- Job: the fixed core of an outrunner motor that turns a drone's lifting rotor. It carries the stator outside and the shaft's bearings inside.
- Datum: the top of the arm's mount, heights upward.
- Mount: a round recess, 48 mm across and 8 mm deep, and four M6 screws from below on a rectangle of 40 × 70 mm.
- Bearings: two 6004 with C4 clearance (20 × 42 × 12 mm), at heights 0 to 12 and 30 to 42 mm. A spacer separates their inner rings.
- Stator: bore 52 mm, from height 18 to 38 mm, with a slot for a 5 mm pin.
- The spinning magnet ring begins at height 11 mm, outside the stator.
- Loads: 560 N of thrust, 45 N m of torque.
- The windings heat the part. The bearings must stay fast when hot, and the stator must not squeeze them.
- Needed: 80,000 a year.

Everything here is concentric except the screw and pin holes. I forge a blank in 6061-T6, which carries the stator's heat down to the mount, and turn it in two set-ups.

The foot is a flange 92 mm across and 9 mm thick, which ends 2 mm lower than the spinning ring begins. Its four M6 threads go right through. A spigot 3 mm deep centres it in the mount.

The hub has about 5 mm of wall between stator and bearings. Aluminium grows more than steel, so the bearing seats are 0.03 mm under size and the rings go in with retaining compound. Between the seats the bore narrows to 37 mm and gives each outer ring a shoulder.

A pressed-on stator would pinch the bearings through that wall. Its seat is therefore 0.06 mm under the stator's bore, for a bond, and a radial pin keys it. At 26 mm radius the peak torque is 1.7 kN, or 88 MPa in a 5 mm pin, even without the bond.

The model, in CadQuery:

```python
"""Motor base. The top of the mount, from which the brief's heights count, is at z = 40. The bearings go in with retaining compound, which holds them when the hub is hot. The stator is bonded and pinned, so it doesn't pinch them."""

import cadquery as cq

LEAD_IN = 0.5
HOT_PRESS = 0.03
MOUNT_TOP = 40
MOTOR_SCREWS = [(x, y) for x in (-20, 20) for y in (-35, 35)]  # four M6
MOTOR_SPIGOT = 48
BEARING_D = 42
BEARING_W = 12
BEARING_Z = (40, 70)
BASE_D, BASE_TOP, STATOR_BORE, HUB_TOP = 92, 49, 52, 82
STATOR_Z = (58, 78)
STATOR_PIN, STATOR_PIN_AT = (5, 10), (20.5, 0, 64)  # keys the stator


BASE_OUTSIDE = [(MOTOR_SPIGOT / 2 - 0.5, MOUNT_TOP - 3), (MOTOR_SPIGOT / 2 - 0.03, MOUNT_TOP - 2.5), (MOTOR_SPIGOT / 2 - 0.03, MOUNT_TOP), (BASE_D / 2, MOUNT_TOP), (BASE_D / 2, BASE_TOP),
                (31, BASE_TOP), (28, BASE_TOP + 3), (28, STATOR_Z[0]), (STATOR_BORE / 2 - 0.03, STATOR_Z[0]), (STATOR_BORE / 2 - 0.03, HUB_TOP - 1), (STATOR_BORE / 2 - LEAD_IN, HUB_TOP)]
BASE_INSIDE = [(BEARING_D / 2 + LEAD_IN, MOUNT_TOP - 3), ((BEARING_D - HOT_PRESS) / 2, MOUNT_TOP - 2.5), ((BEARING_D - HOT_PRESS) / 2, BEARING_Z[0] + BEARING_W), (18.5, BEARING_Z[0] + BEARING_W), (18.5, BEARING_Z[1]),
               ((BEARING_D - HOT_PRESS) / 2, BEARING_Z[1]), ((BEARING_D - HOT_PRESS) / 2, HUB_TOP - LEAD_IN), (BEARING_D / 2 + LEAD_IN, HUB_TOP)]

pin_d, pin_length = STATOR_PIN
pin_hole = cq.Workplane("YZ", origin=STATOR_PIN_AT).circle(pin_d / 2).extrude(pin_length)

base = (
    cq.Workplane("XZ")
    .polyline(BASE_OUTSIDE + BASE_INSIDE[::-1])
    .close()
    .revolve(360, (0, 0, 0), (0, 1, 0))
    .copyWorkplane(cq.Workplane("XY", origin=(0, 0, BASE_TOP)))
    .pushPoints(MOTOR_SCREWS)
    .hole(6)
    .cut(pin_hole)
)

result = base
```
